Long bores carry liquid through the acetal blocks of a plate washer. Their drilled ends must be closed, yet staff must be able to open them to brush the bores.

From the block's face inward, each port has:
- a seat 10.4 mm wide and 0.8 mm deep for an O-ring of 8 mm bore and 1 mm cord;
- an M8 thread to 9.5 mm;
- a 6.8 mm hole to 12 mm, where some bores narrow to 3.5 mm;
- the first side passage, whose edge is 13.5 mm in at the nearest. It must stay open.

Further points:
- Two ports can lie side by side, 12.1 mm between centres.
- As little liquid as possible may stand in the dead end, because it is hard to rinse out.
- Pressure reaches 1 bar, and some bores are under vacuum.
- Someone may lean on the outer end with 40 N.
- It meets wash buffer, waste and 70% ethanol at 5 to 40 °C.

We need 10,000 a year.

This is a screw that seals under its head and fills the hole behind its thread.

The head is 11.5 mm wide. It covers the 10.4 mm ring seat and leaves 0.6 mm to the next plug. Tightened on to the block, it squeezes the 1 mm cord to 0.8 mm. A smooth 8 mm collar under the head centres the ring, and a relief parts it from the thread.

The collar must be shorter than the seat is deep, or the head does not reach the block. With a relief 2 mm wide the collar would be 0.9 mm long and the seat is 0.8 mm deep: the collar would land on the start of the port's thread, the head would stop 0.1 mm short and the cord would be squeezed only to 0.9 mm. The relief is therefore 2.2 mm wide, which leaves a collar of 0.7 mm.

Below the thread a 6.4 mm nose reaches 11.5 mm deep. It stops 0.5 mm before the step of a narrow bore and 2 mm before the nearest passage. The nose takes the place of π/4 x 6.4² x 4 = 129 µl of standing liquid.

At 1 bar the plug is pushed out with only 0.1 x 85 = 8.5 N. Leaning with 40 N on its outer end gives 40 x 6.4 / 24.5 = 10 MPa in the 6.3 mm relief, even if the head had no support; acetal bears that.

Acetal also stands the liquids and grows with the blocks. The plug is turned from rod, with a 1.5 mm screwdriver slot.

CAD program (FreeCAD, mm):

```python
"""Bore plug."""

import FreeCAD as App
import Part
from FreeCAD import Vector

PLUG_M = 8
PLUG_DEPTH = 12
PLUG_HEAD, PLUG_THREAD, PLUG_NOSE, DRIVE_SLOT = (11.5, 3.5), 7.5, 6.4, (1.5, 1.2)


def turned(*profile):
    """A body of revolution about z from points (diameter, z)."""
    points = [Vector(d / 2, 0, z) for d, z in profile]
    face = Part.Face(Part.makePolygon(points + points[:1]))
    return face.revolve(Vector(0, 0, 0), Vector(0, 0, 1), 360)


def tube(d, bore, length):
    return turned((bore, 0), (d, 0), (d, length), (bore, length))


PLUG_PROFILE = [(PLUG_NOSE, 0.5 - PLUG_DEPTH), (PLUG_NOSE, -PLUG_THREAD), (PLUG_M, 0.8 - PLUG_THREAD), (PLUG_M, 0), (PLUG_HEAD[0], 0), PLUG_HEAD]
PLUG_RELIEF = (6.3, -2.9, 2.2)  # diameter, from, width; the collar it leaves is shorter than the ring seat is deep
profile = PLUG_PROFILE
relief = PLUG_RELIEF

tip, top, (d, start, width) = profile[0][1], profile[-1][1], relief
part = turned((0, tip), *profile, (0, top))
part = part.cut(tube(20, d, width).translated(Vector(0, 0, start)))
slot = Part.makeBox(20, *DRIVE_SLOT, Vector(-10, -DRIVE_SLOT[0] / 2, top - DRIVE_SLOT[1]))
part = part.cut(slot)

result = part.removeSplitter()
Part.show(result)
```
